- Outer of two side plates that form the elbow of an exoskeleton arm and join it to the forearm.
- Datum: elbow axis on the arm's middle plane, x toward the hand, y to the underside, z outward.
- Upper-arm bar: 10 mm thick, turning between the plates. Ball bearing of 16 mm outside diameter, from z = 6.5 to 11.5 mm.
- Forearm bar: 10 mm square, from x = 23 mm, with cross holes for M4 at x = 29 and 91 mm.
- Push rod: 11.8 mm wide over its bushes, on a 5 mm screw at (−65.4, 25.1).
- A 4 mm locking pin comes from inside at (−31.5, 3.7) when parked, and at (−44, 22.5) when stowed.
- Angle sensor over the axis, with M2.5 screws at (11, ±4.5).
- A 6 mm cable crosses the outer face at x = −27 mm and must be held there.
- Loads: 115 N from the rod, and 5.5 N m at the elbow.
- 10 a year.

One plate has to carry a bearing, the rod's screw, the forearm and a sensor. I print it solid in PETG, on its outer face, and bore the bearing seat afterwards.

It is 7.5 mm thick and starts at z = 6 mm, which leaves 1 mm to the upper-arm bar and 0.1 mm to the rod's bushes. Near the first forearm bolt it is at least 20 mm deep: 5.5 N m over 7.5 × 20² / 6 = 500 mm³ is 11 MPa. The bolts are 62 mm apart, so each takes 89 N. A raised pad meets the forearm bar's side, and a flange lies under the bar, so the bolts do not carry the moment alone.

The locking pin's two holes are blind, 5.5 mm deep, so the pin cannot come through to the outside. Brass M2.5 inserts take the sensor's screws. A cable tie passes through two slots and lies in a groove 1.5 mm deep on the inner face, clear of the moving bar. Bolt heads are sunk 2.5 mm.

CAD program (FreeCAD, mm):

```python
"""Outer cheek."""

import math
import FreeCAD as App
import Part
from FreeCAD import Vector


def polar(radius, angle, centre=(0, 0)):
    return (centre[0] + radius * math.cos(math.radians(angle)), centre[1] + radius * math.sin(math.radians(angle)))


def heading(a, b):
    return math.degrees(math.atan2(b[1] - a[1], b[0] - a[0]))


def cos(angle):
    return math.cos(math.radians(angle))


CLEAR = {2.5: 2.9, 3: 3.4, 4: 4.5, 5: 5.5, 6: 6.6}
INSERT = {2.5: (3.5, 4), 3: (4, 4), 4: (5, 6)}
LEAD_IN = 0.4
BEVEL = 1.5
TIE_W = 3.6
BAR = 10
ELBOW_BEARING = (5, 16, 5, 8.5)  # 625: bore, outside, width, inner ring
ELBOW_SEAT = ELBOW_BEARING[1] - 0.01  # bored N7
BEARING_SHOULDER_D = 13.5
GAP = 6  # from the arm's middle plane to lever plate, hubs and cheeks
HUB_T = 7.5
UPPER_L = 380
TAIL_L = 70
ROD_L = 378
CRANK_L = 88
SHOULDER_NOW = 22
FLEXION_NOW = 154
TAIL_AT, CRANK_AT = 159, -37  # from the forearm, and from the lever's tip
UPPER_HEADING = -90 - SHOULDER_NOW
FORE_HEADING = UPPER_HEADING - FLEXION_NOW
ELBOW_AT = polar(UPPER_L, UPPER_HEADING)


def linkage(shoulder=0, elbow=0):
    """The tail's pin and the lever's heading, with both joints so far from parked."""
    pin = polar(TAIL_L, FORE_HEADING + TAIL_AT - shoulder - elbow, polar(UPPER_L, UPPER_HEADING - shoulder))
    diagonal = math.hypot(*pin)
    crank = heading((0, 0), pin) + math.degrees(math.acos((diagonal**2 + CRANK_L**2 - ROD_L**2) / (2 * diagonal * CRANK_L)))
    return pin, (crank - CRANK_AT + 180) % 360 - 180


TAIL_PIN, LEVER_HEADING = linkage()
CRANK_PIN = polar(CRANK_L, LEVER_HEADING + CRANK_AT)
PARK_AT, PARK_D, PARK_DEPTH = ROD_L - 40, 4, 5.5  # the pin locks the rod to both cheeks
STOW_HOLE = (-44, 22.5)  # on the forearm: the pin is stowed clear of the rod
ANGLE_HOLES = [(11, -4.5), (11, 4.5)]
CHEEK_OUT = GAP + HUB_T
ELBOW_SPACER, CHEEK_SINK = 1.5, 2.5
CHEEK_SEAT_DEPTH = BAR / 2 + ELBOW_SPACER + ELBOW_BEARING[2] - GAP
TAIL = polar(TAIL_L, TAIL_AT)
CHEEK_OUTLINE = [(-30, 26, 60), (14, 20, 20), (32, 10.5, 25), (50, 8.5, 60), (99, 8.5, 3), (99, -7.5, 3), (40, -7.5, 40), (15, -13, 10), (-15, -12, 12), (-33, -2, 40)]
CHEEK_SLOTS = [((0, 15), (-18, 15.5), 6), ((-31, 12), (-37, 16), 4)]
ELBOW_TIE_X = (-35.4, -20)
ELBOW_TIE_Y = 13.4
ELBOW_TIE_GROOVE = 1.5
FORE_FROM = 23
FLANGE_FROM = 30
CHEEK_BOLTS = (29, 91)


def profile(corners, z):
    """A polygon at a height; a corner's third number rounds it."""
    area = sum(a[0] * b[1] - a[1] * b[0] for a, b in zip(corners, [*corners[1:], corners[0]]))
    corners = corners if area > 0 else corners[::-1]
    turns = []
    for before, corner, after in zip([corners[-1], *corners], corners, [*corners[1:], corners[0]]):
        way_in, way_out = heading(before, corner), heading(corner, after)
        angle = (way_out - way_in + 180) % 360 - 180
        radius = corner[2]
        back = radius * abs(math.tan(math.radians(angle / 2)))
        middle = polar(math.copysign(radius / cos(angle / 2) - radius, angle), way_in + angle / 2 + 90, corner)
        turns.append((polar(-back, way_in, corner), middle, polar(back, way_out, corner)))
    edges = []
    for (start, middle, end), (next_start, _, _) in zip(turns, [*turns[1:], turns[0]]):
        edges.append(Part.Arc(Vector(*start, z), Vector(*middle, z), Vector(*end, z)).toShape())
        if math.dist(end, next_start) > 1e-4:
            edges.append(Part.LineSegment(Vector(*end, z), Vector(*next_start, z)).toShape())
    return Part.Face(Part.Wire(edges))


def round_end(before, centre, radius, after):
    """The rounded corners that lead an outline from before, round a circle, to after."""
    turn = math.copysign(1, (centre[0] - before[0]) * (after[1] - centre[1]) - (centre[1] - before[1]) * (after[0] - centre[0]))
    a = heading(centre, before) + turn * math.degrees(math.acos(radius / math.dist(centre, before[:2])))
    b = heading(centre, after) - turn * math.degrees(math.acos(radius / math.dist(centre, after[:2])))
    step = turn * ((b - a) * turn % 360) / 4
    return [(*polar(radius / cos(step), a + k * step, centre), radius) for k in (1, 3)]


def slot(a, b, width, z):
    """A slot's face at a height, from centre to centre."""
    along = heading(a, b)

    def point(centre, angle):
        return Vector(*polar(width / 2, along + angle, centre), z)

    return Part.Face(Part.Wire([
        Part.LineSegment(point(a, -90), point(b, -90)).toShape(),
        Part.Arc(point(b, -90), point(b, 0), point(b, 90)).toShape(),
        Part.LineSegment(point(b, 90), point(a, 90)).toShape(),
        Part.Arc(point(a, 90), point(a, 180), point(a, -90)).toShape(),
    ]))


def bore(diameter, places, bottom=-1, top=CHEEK_OUT + 1):
    """Cylinders to cut upright holes: through all, or between two heights."""
    return [Part.makeCylinder(diameter / 2, top - bottom, Vector(*place, bottom)) for place in places]


def block(xs, ys, zs):
    return Part.makeBox(xs[1] - xs[0], ys[1] - ys[0], zs[1] - zs[0], Vector(xs[0], ys[0], zs[0]))


park = polar(PARK_AT, heading(CRANK_PIN, TAIL_PIN), CRANK_PIN)
PARK_HOLE = polar(math.dist(ELBOW_AT, park), heading(ELBOW_AT, park) - FORE_HEADING)
PIN_HOLES = [PARK_HOLE, STOW_HOLE]

outline = CHEEK_OUTLINE + round_end(CHEEK_OUTLINE[-1], TAIL, 7.5, CHEEK_OUTLINE[0])
end = CHEEK_OUTLINE[4][0]

part = profile(outline, GAP).extrude(Vector(0, 0, HUB_T)).removeSplitter()
part = part.makeChamfer(BEVEL, [e for e in part.Edges if e.CenterOfMass.z > CHEEK_OUT - 0.001])
for a, b, width in CHEEK_SLOTS:
    part = part.cut(slot(a, b, width, GAP).extrude(Vector(0, 0, HUB_T)))
part = part.Solids[0]
top = max(part.Faces, key=lambda f: f.CenterOfMass.z)
part = part.makeChamfer(0.8, [e for w in top.Wires if not w.isSame(top.OuterWire) for e in w.Edges])

# a flange under the forearm bar
flange = profile(outline, 0.25).extrude(Vector(0, 0, GAP - 0.25))
flange = flange.common(block((FLANGE_FROM, end - 3), (BAR / 2 + 0.3, BAR / 2 + 0.3 + 2 * BAR), (0, GAP + 1)))
for added in (
    block((FORE_FROM, end - 3), (-BAR / 2, BAR / 2 - 0.5), (BAR / 2, GAP)),
    block((FLANGE_FROM, end - 3), (0, BAR / 2 + 1), (BAR / 2, GAP)),
    flange,
):
    part = part.fuse(added).removeSplitter()

cuts = bore(ELBOW_SEAT, [(0, 0)], GAP, GAP + CHEEK_SEAT_DEPTH)
cuts.append(Part.makeCone(ELBOW_SEAT / 2 + LEAD_IN, ELBOW_SEAT / 2, LEAD_IN, Vector(0, 0, GAP)))
cuts += bore(BEARING_SHOULDER_D, [(0, 0)])
cuts += bore(5.3, [TAIL])
cuts += bore(CLEAR[4], [(x, 0) for x in CHEEK_BOLTS])
cuts += bore(9.5, [TAIL], CHEEK_OUT - 2)
cuts += bore(8.2, [(x, 0) for x in CHEEK_BOLTS], CHEEK_OUT - CHEEK_SINK)
cuts += bore(PARK_D + 0.3, PIN_HOLES, GAP, GAP + PARK_DEPTH)
cuts.append(block((ELBOW_TIE_X[0] - 1.2, ELBOW_TIE_X[1] + 1.2), (ELBOW_TIE_Y - 0.2, ELBOW_TIE_Y + TIE_W + 0.2), (GAP, GAP + ELBOW_TIE_GROOVE)))
cuts += bore(INSERT[2.5][0], ANGLE_HOLES, CHEEK_OUT - 5.5)
for tool in cuts:
    part = part.cut(tool)

result = part.removeSplitter()
Part.show(result)
```
